Design the anchor for a belt's tension screw. An M4 cap screw passes through it and pulls a sliding motor plate toward it with 200 N, the sum of both belt spans.

It sits at the outer edge of an 8 mm aluminium plate, in a pocket 2 deep, 10 from wall to edge and 33 long, open at the edge. The pocket's long wall faces the motor and can take the pull. Two M4 threads in the pocket's floor lie 9 either side of its middle. The tension screw's axis crosses the middle, 5 above the floor.

A sheet cover closes 0.5 outside the plate's edge, so nothing may stand out past that edge, the screw's head included. The fitter turns the screw from that side with the cover off. Dry, indoors; 600 a year.

The pull is small and the pocket's wall takes it, so a plain piece of bar will do: 10 mm square 6061-T6, sawn 28 mm long, which leaves room for the pocket's rounded corners.

The 10 mm square suits both directions. It fills the pocket from wall to edge, and it puts the tension screw, 5 mm above the floor, exactly at mid-height.

The tension screw has a 4.5 mm cross hole with an 8 mm recess, 4.5 mm deep. The M4 head is 4 mm high, so it sits 0.5 mm inside the edge and clears the cover. Behind the head, 5.5 mm of metal carries the 200 N into the pocket's wall.

Two 4.5 mm holes, 18 mm apart, take the fixing screws. These only hold the block down, because the wall stops it from sliding. It hides under the cover and is left uncoated after tumbling.

The part in build123d (millimetres):

```python
"""Tension block. Abutment of the tension screw; origin in the middle of the face on the pocket's floor, y up from the floor, x toward the plate's edge."""

from build123d import *

CLEAR = {3: 3.4, 4: 4.5, 5: 5.5, 6: 6.6}
HEAD_ROOM = {3: 6.5, 4: 8, 5: 9.5, 6: 11}
SLIDE_T = 6
TENSIONER_W, TENSIONER_L, TENSIONER_HEAD = 10, 28, 4.5  # square bar and the depth of the recess for the tension screw's head
TENSIONER_POCKET = 2
TENSIONER_HOLES, TENSIONER_SEAT = [(0, -9), (0, 9)], (TENSIONER_POCKET + SLIDE_T / 2, 0)
DOWN = (Align.CENTER, Align.CENTER, Align.MAX)
FACING = {"+Z": (0, 0, 0), "-Z": (180, 0, 0), "+Y": (-90, 0, 0), "-Y": (90, 0, 0), "+X": (0, 90, 0)}


def at(x, y, z, facing="+Z"):
    """A place whose z axis faces that way."""
    return Location((x, y, z), FACING[facing])


def on(facing, level, places):
    """Places on a face: level is its coordinate, and each place gives the other two."""
    k = "XYZ".index(facing[1])
    return [at(*p[:k], level, *p[k:], facing) for p in places]


def bored(places, d, depth):
    """Plain holes and counterbores."""
    with Locations(*places):
        Cylinder(d / 2, depth, align=DOWN, mode=Mode.SUBTRACT)


with BuildPart() as block:
    Box(TENSIONER_W, TENSIONER_W, TENSIONER_L, align=(Align.CENTER, Align.MIN, Align.CENTER))
    bored(on("+Y", TENSIONER_W, TENSIONER_HOLES), CLEAR[4], TENSIONER_W)
    mouth = on("+X", TENSIONER_W / 2, [TENSIONER_SEAT])
    bored(mouth, CLEAR[4], TENSIONER_W)
    bored(mouth, HEAD_ROOM[4], TENSIONER_HEAD)

result = block.part
```
